This spar carries the mainsail, the jib's stay and the masthead sensors of a 2 m sailing drone. Measured from its heel, the masthead's shoulder is at 1,933 mm and the stay's fitting at 1,795, each held by two M5 screws from the sides. The masthead plugs into the tube with a 26.8 mm spigot, 25 mm long, and its screws stand 12 mm below the shoulder. The other fittings slide on over the top and have bores of 30.2 to 30.4 mm. A bonded sleeve outside stiffens it up to 348 mm, and a liner inside, ground to suit, from 268 to 898; above that it stands alone, and 15 m/s of wind brings about 21 N m there. A locking peg enters from port and water drains aft at 177 mm, and an 8 mm hole for the sensors' lead faces aft at 330. It stands in salt spray for months; 12 a year are needed.

Every gram up here works against the keel, so the mast is a thin tube, stiffened only where it bends most.

It is 6061 tube, 30 × 1.5 mm, sawn to 1,933 mm and drilled in a jig. It weighs 0.70 kg. Its modulus is 912 mm³, so the 21 N m where the liner ends gives 23 MPa. That is low enough for months of rolling, even with three times as much at a hole's edge.

The outside is 30 mm over the full length, with nothing bonded to it above the sleeve, so the sail's sleeve and all fittings but the masthead slide on from the top. The masthead's spigot enters the 27 mm bore with 0.2 mm of play.

Each hole goes through one wall only: 5.5 mm for the peg and for the four screws, 4 mm for the drain and 8 mm for the lead. The screws thus sit in the mast as pegs, and carry their fittings without relying on friction.

The model, in build123d:

```python
"""Mast."""

import math
from bisect import bisect
from build123d import *

LENGTH = 2000
WALL = 2.5
DECK_Z = 116
SHEER = [(0, 0), (10, 11), (50, 35), (150, 77), (230, 103), (295, DECK_Z), (1400, DECK_Z), (1600, 122), (1800, 129), (1905, 133), (1950, 123), (1975, 101), (1990, 68), (LENGTH, 0)]
BOND = 0.2  # glue line
U_BOLT_X, U_BOLT_SPAN, U_BOLT_HIGH, U_BOLT_BEND = 1735, 37, 44, 12
COVER_T = 2
LIMITER_L = 6
GASKET_SET = LIMITER_L - WALL - BOND
COVER_Z = DECK_Z + GASKET_SET + COVER_T
MAST_X, MAST_D, MAST_WALL, MAST_HEEL, MAST_TOP = 1255, 30, 1.5, -38, 1895  # masthead
PEG_Z = 18
LEAD_EXIT_Z, LEAD_HOLE, PEG_HOLE, DRAIN_HOLE = 292, 8, 5.5, 4
STAY_RAKE = 15.4
HOUND_PIN = 32
MASTHEAD_SCREW_Z = -12
UP = (Align.CENTER, Align.CENTER, Align.MIN)


def sin(degrees):
    return math.sin(math.radians(degrees))


def faired(table, x):
    """A batten through a table of offsets that never overshoots them, and rounds both ends."""
    angle = lambda v: math.acos(1 - 2 * min(max(v / table[-1][0], 0), 1))
    us, ys = [angle(row[0]) for row in table], [row[1] for row in table]
    steps = [b - a for a, b in zip(us, us[1:])]
    rates = [(b - a) / h for a, b, h in zip(ys, ys[1:], steps)]
    inner = [3 * (g + h) / ((2 * h + g) / p + (h + 2 * g) / q) if p * q > 0 else 0 for p, q, g, h in zip(rates, rates[1:], steps, steps[1:])]
    slopes = [rates[0], *inner, rates[-1]]
    k = min(bisect(us, angle(x)), len(steps)) - 1
    t, h = (angle(x) - us[k]) / steps[k], steps[k]
    return (1 + 2 * t) * (1 - t) ** 2 * ys[k] + t * (1 - t) ** 2 * h * slopes[k] + t * t * (3 - 2 * t) * ys[k + 1] + t * t * (t - 1) * h * slopes[k + 1]


def on_sheer(aft, fore):
    """Midway on the chord between two stations of the deck's centreline, and that chord's length."""
    low, high = faired(SHEER, aft), faired(SHEER, fore)
    return Pos((aft + fore) / 2, 0, (low + high) / 2) * Rot(0, -math.degrees(math.atan2(high - low, fore - aft)), 0), math.hypot(high - low, fore - aft)


U_BOLT_AT, _ = on_sheer(U_BOLT_X - U_BOLT_SPAN / 2, U_BOLT_X + U_BOLT_SPAN / 2)
SIDES = [Rot(-90 * way, 0, 0) for way in (1, -1)]
AFTWARD = Rot(0, -90, 0)
STAY_AT = Pos((U_BOLT_AT * Pos(U_BOLT_BEND - U_BOLT_SPAN / 2, 0, U_BOLT_HIGH - U_BOLT_BEND)).position) * Rot(0, -STAY_RAKE, 0)
STAY_L = (STAY_AT.position.X - MAST_X - HOUND_PIN) / sin(STAY_RAKE)
HOUND_Z = (STAY_AT * Pos(0, 0, STAY_L)).position.Z


def tube(outside, bore, length):
    with BuildPart() as body:
        Cylinder(outside / 2, length, align=UP)
        Cylinder(bore / 2, length, align=UP, mode=Mode.SUBTRACT)
    return body.part


LEAD_HOLES = [(LEAD_HOLE, LEAD_EXIT_Z, AFTWARD)]
FOOT_HOLES = [(PEG_HOLE, COVER_Z + PEG_Z, SIDES[0]), (DRAIN_HOLE, COVER_Z + PEG_Z, AFTWARD), *LEAD_HOLES]
MAST_HOLES = FOOT_HOLES + [(PEG_HOLE, z, side) for z in (HOUND_Z, MAST_TOP + MASTHEAD_SCREW_Z) for side in SIDES]
d = MAST_D
wall = MAST_WALL
low = MAST_HEEL
top = MAST_TOP
holes = MAST_HOLES
lead_in = 0

with BuildPart() as body:
    add(tube(d, d - 2 * wall, top - low))
    if lead_in:
        chamfer(body.edges().group_by(Axis.Z)[0].sort_by(SortBy.RADIUS)[-1], lead_in)
    for hole, z, way in holes:
        with Locations(Pos(0, 0, z - low) * way):
            Cylinder(hole / 2, d, align=UP, mode=Mode.SUBTRACT)

result = body.part
```
